- Holds the end stop of a robot mast that turns 170° each way. A pin under the mast meets a sliding dog, which squeezes one of two urethane buffers.
- Datum: the carriage deck's top face and the mast's axis. The deck's front edge lies 60 mm before the axis, and the deck reaches 54 mm to each side.
- The dog (20 mm long, underside 6.4 mm below its bore's axis) and two buffers (12 mm across, 56 mm long) sit on a 6 x 150 mm rod. The rod runs crosswise, 29 mm up and 53.5 mm before the axis. The dog must not tip.
- Load: 132 N m at most (estimate, to be tested) on a pin radius of 42.5 mm, so 3.1 kN. A buffer shortens by up to 21.5 mm.
- Room: the mast's foot turns 37 mm above the deck; the reducer's radius is 45 mm. The carriage's two cheeks, 53 to 63 mm to each side, end 46 mm before the axis. Beyond the deck's sides, a grease gun needs the first 6 mm of height.
- Five M5 screws come up through the deck, 53.5 mm before the axis: one in the middle, and one 12 and one 47 mm to each side. They reach 8 mm into the stop.
- 300 a year, cleanroom air.

Dog and buffers need 20 + 2 x 56 = 132 mm between two ears, and the rod is 150 mm long. That leaves 9 mm for each ear. The stop is a single milled bar of 6061 aluminium, 13 mm thick and 35 mm high, 2 mm below the turning foot.

The ears take the blow. At the root, 8.5 mm below the rod, the stress is 3,100 x 8.5 / (13 x 9² / 6) = 150 MPa, a little over half of the alloy's yield strength. 

The floor lies 8.5 mm below the rod's axis. A buffer shortened by 21.5 mm swells to a mean radius of about 7.2 mm and stays free of it. The cheeks' front edges lie 7.5 mm behind the rod's axis, so the buffer passes them by only 0.3 mm, and may brush them where it bulges most, to about 7.8 mm. So each cheek's front edge must be milled back by 1 mm, from 20 to 38 mm above the deck; that leaves 8.5 mm, as at the floor. Under the dog a pad rises 2 mm, to 0.1 mm below it, since a dog on one round rod would otherwise tip.

Beyond the deck the underside is 7 mm higher, for the grease gun. A set screw in each ear locks the rod.

The model, in OpenSCAD:

```openscad
// Rotation stop. Its ears hold the rod on which the dog lies between two urethane buffers; a set screw in each locks it.
// The origin lies on the deck's top face, in the middle of the stop, 53.5 mm before the mast's axis.

$fn = 96;

RAIL_X = 93;  // from the mast's axis to the seat of each of the lift's guide rails
GUIDE_H = 30;  // from the rail's seat to the face of its guide block, on which a cheek lies
CHEEK_T = 10;
CHEEK_HOUSING = 1;  // depth of the deck in each cheek
CHEEK_X = RAIL_X - GUIDE_H;
DECK_HALF = CHEEK_X - CHEEK_T + CHEEK_HOUSING;
STOP_W = 150;
STOP_T = 13;
STOP_H = 35;
STOP_FLOOR = 20.5;  // leaves the buffers room to swell
STOP_PAD = [30, 2, 6];  // keeps the dog level: length, height, run of its ramps
STOP_UNDERCUT = 7;  // beyond the deck, for the grease gun
STOP_ROOT_R = 2.5;
STOP_ROD_D = 6;
STOP_ROD_Z = 29;
DOG = [20, 12, 12.4];  // along its rod, across it, height
BUFFER = [12, 6.2, 56];  // diameter, bore, length
STOP_SCREW_X = [-47, -12, 0, 12, 47];
M5_PITCH = 0.8;
BOTH = [-1, 1];
eps = 0.01;

STOP_BAY = DOG[0] + 2 * BUFFER[2];

end = STOP_W / 2;
ear = STOP_BAY / 2;
pad_l = STOP_PAD[0];
pad_h = STOP_PAD[1];
ramp = STOP_PAD[2];

function arc(centre, r, from, to, steps = $fn / 4) =
    [for (i = [0:steps])
        let (a = from + (to - from) * i / steps)
        centre + r * [cos(a), sin(a)]];

// Hangs down from the origin
module drill(d, depth) {
    translate([0, 0, -depth])
        cylinder(d = d, h = depth + eps);
}

// A blind thread, drilled two pitches deeper
module tap(m, pitch, depth) {
    drill(m - pitch, depth + 2 * pitch);
    drill(m, depth);
}

module side() {
    half = concat(
        [[DECK_HALF, 0]],
        arc([DECK_HALF + STOP_ROOT_R, STOP_UNDERCUT - STOP_ROOT_R], STOP_ROOT_R, 180, 90),
        [[end, STOP_UNDERCUT], [end, STOP_H], [ear, STOP_H]],
        arc([ear - STOP_ROOT_R, STOP_FLOOR + STOP_ROOT_R], STOP_ROOT_R, 0, -90),
        [[pad_l / 2 + ramp, STOP_FLOOR], [pad_l / 2, STOP_FLOOR + pad_h]]
    );
    polygon(concat(half, [for (i = [len(half) - 1:-1:0]) [-half[i][0], half[i][1]]]));
}

difference() {
    rotate([90, 0, 0])
        linear_extrude(height = STOP_T, center = true)
            side();

    // Rod
    translate([end, 0, STOP_ROD_Z])
        rotate([0, 90, 0])
            drill(STOP_ROD_D, STOP_W + eps);

    // Rod locks
    for (side = BOTH)
        translate([side * (STOP_W + STOP_BAY) / 4, 0, STOP_H])
            drill(3, STOP_H - STOP_ROD_Z);

    // Screws from below
    for (x = STOP_SCREW_X)
        translate([x, 0, 0])
            rotate([180, 0, 0])
                tap(5, M5_PITCH, 9.5);
}
```
